- Each axle of a toy has one of these gears to turn it. Two a toy, 200,000 a year, all the same.
- Axle: steel hexagon, 2 mm across flats, running right through.
- z counts to the left from the toy's middle plane. Shell bosses at z -10 and 10 face the gear.
- Meshing gears, module 0.75, 20 degrees, no shift, z 6.1 to 8.3: 30 teeth at 15.26 mm on both axles, and on the front one also 16 teeth at 10 mm. The axle turns three times as fast as the larger gear.
- Assembly: a child fits it over the axle from the left, past gears that are already in place.
- Load: 2 N mm at motor stall, 165 rpm at most, dry.

Three to one against 30 teeth gives 10. With a shift of 0.35 the same pinion fits both centre distances, 15.26 and 10 mm, so one mould serves both axles.

A child cannot set a press fit at the right depth. So the gear slides, and its length places it: a 4.4 mm sleeve stands toward the right boss and a short hub faces the left one, 19.7 mm overall in a 20 mm gap. The teeth, from 5.8 to 8.8 mm, are wider than their mates and stay in full mesh across that play.

The sleeve is thinner than the teeth and goes in first, so it passes the gears already there. The 9.5 mm flange is on the left, behind the teeth, and takes the gate.

The hexagonal bore is 2.06 mm across flats over its middle 8 mm and flares outward for the core pins. ABS is enough: 2 N mm means 0.5 N on a tooth.

CAD program (build123d, mm):

```python
"""Axle pinion. It slides down the hexagon, which it drives, until its sleeve stands on the right plate; the two plates then keep its place."""

from math import acos, cos, degrees, pi, radians, sin, tan
from build123d import *

def polar(radius, angle, start=(0, 0)):
    return (start[0] + radius * cos(radians(angle)), start[1] + radius * sin(radians(angle)))


DRAFT = tan(radians(1))
END_PLAY = 0.2
LEAD_IN = 0.3
FINE, COARSE = 0.4, 0.75
PRESSURE_ANGLE = radians(20)
BACKLASH, PINION_ADDENDUM = 0.16, 0.94  # in modules
WHEEL_ADDENDUM, DEDENDUM = {FINE: 1.2, COARSE: 1.05}, {FINE: 1.45, COARSE: 1.25}  # in modules; this gear is COARSE
AXLE_PINION = (COARSE, 10, 0.35)
HEX_AF = 2
HEX_PLAY = 0.06
PLATE_RIM = 10
BOSS_D = 4.4
HUB_END = PLATE_RIM - END_PLAY
AXLE_FLANGE_D, AXLE_TEETH, AXLE_SLEEVE_D, AXLE_LAND = 9.4, (5.8, 8.8), 4.4, (-4, 4)


def turned(at, *steps):
    """A round solid along z through steps (diameter, z)."""
    points = [(0, 0, steps[0][1]), *((d / 2, 0, z) for d, z in steps), (0, 0, steps[-1][1])]
    return Solid.revolve(Face(Wire.make_polygon(points)), 360, Axis.Z).moved(Pos(*at))


def rod(at, d, z0, z1):
    return turned(at, (d, z0), (d, z1))


def involute(angle):
    return tan(angle) - angle


def tooth_half(gear, r):
    """Half the angle that a tooth fills at radius r."""
    module, teeth, shift = gear
    base = module * teeth / 2 * cos(PRESSURE_ANGLE)
    return (pi / 2 + 2 * shift * tan(PRESSURE_ANGLE) - BACKLASH / 2) / teeth + involute(PRESSURE_ANGLE) - involute(acos(min(base / r, 1)))


def tip_radius(gear):
    return gear[0] * (gear[1] / 2 + gear[2] + (PINION_ADDENDUM if gear[2] > 0 else WHEEL_ADDENDUM[gear[0]]))


def toothed(gear, z, grow=0.0):
    """The outline of an involute gear with a tooth on +x."""
    module, teeth, shift = gear
    root, tip = module * (teeth / 2 + shift - DEDENDUM[module]), tip_radius(gear)
    start = max(module * teeth / 2 * cos(PRESSURE_ANGLE), root + 0.15 * module)
    edges = []
    for k in range(teeth):
        spot = lambda r, side, k=k: Vector(*polar(r + grow * (r in (root, tip)), 360 * k / teeth + side * degrees(tooth_half(gear, r) + grow / r)), z)
        for side in (-1, 1):
            edges += [Edge.make_line(spot(root, side), spot(start, side)), Edge.make_three_point_arc(spot(start, side), spot((2 * start + tip) / 3, side), spot(tip, side))]
        edges.append(Edge.make_three_point_arc(spot(tip, -1), spot(tip, 0), spot(tip, 1)))
        edges.append(Edge.make_three_point_arc(spot(root, 1), spot(root, 0, k + 0.5), spot(root, -1, k + 1)))
    return Wire(edges)


def spur(gear, z0, z1):
    return Solid.extrude(Face(toothed(gear, z0)), (0, 0, z1 - z0))


def hexagon(*steps):
    """A hexagonal solid along z with a corner on +x, through steps (across flats, z)."""
    return Solid.make_loft([Wire.make_polygon([(*polar(across / 2 / cos(pi / 6), 60 * k), z) for k in range(6)]) for across, z in steps], ruled=True)


across, foot = HEX_AF + HEX_PLAY, END_PLAY / 2 - PLATE_RIM
flare = lambda run: across + 1.1 * DRAFT * run
with BuildPart() as gear:
    add([rod((0, 0), AXLE_FLANGE_D + 0.1, AXLE_TEETH[1], HUB_END - 0.1), spur(AXLE_PINION, *AXLE_TEETH), rod((0, 0), BOSS_D, AXLE_TEETH[1], HUB_END)])
    add(turned((0, 0), (AXLE_SLEEVE_D - 1.1 * DRAFT * (AXLE_TEETH[0] - foot), foot), (AXLE_SLEEVE_D, AXLE_TEETH[0])))
    add(hexagon((flare(AXLE_LAND[0] - foot) + 0.2, foot), (flare(AXLE_LAND[0] - foot), foot + LEAD_IN), (across, AXLE_LAND[0]), (across, AXLE_LAND[1]), (flare(HUB_END - AXLE_LAND[1]), HUB_END)), mode=Mode.SUBTRACT)

result = gear.part
```
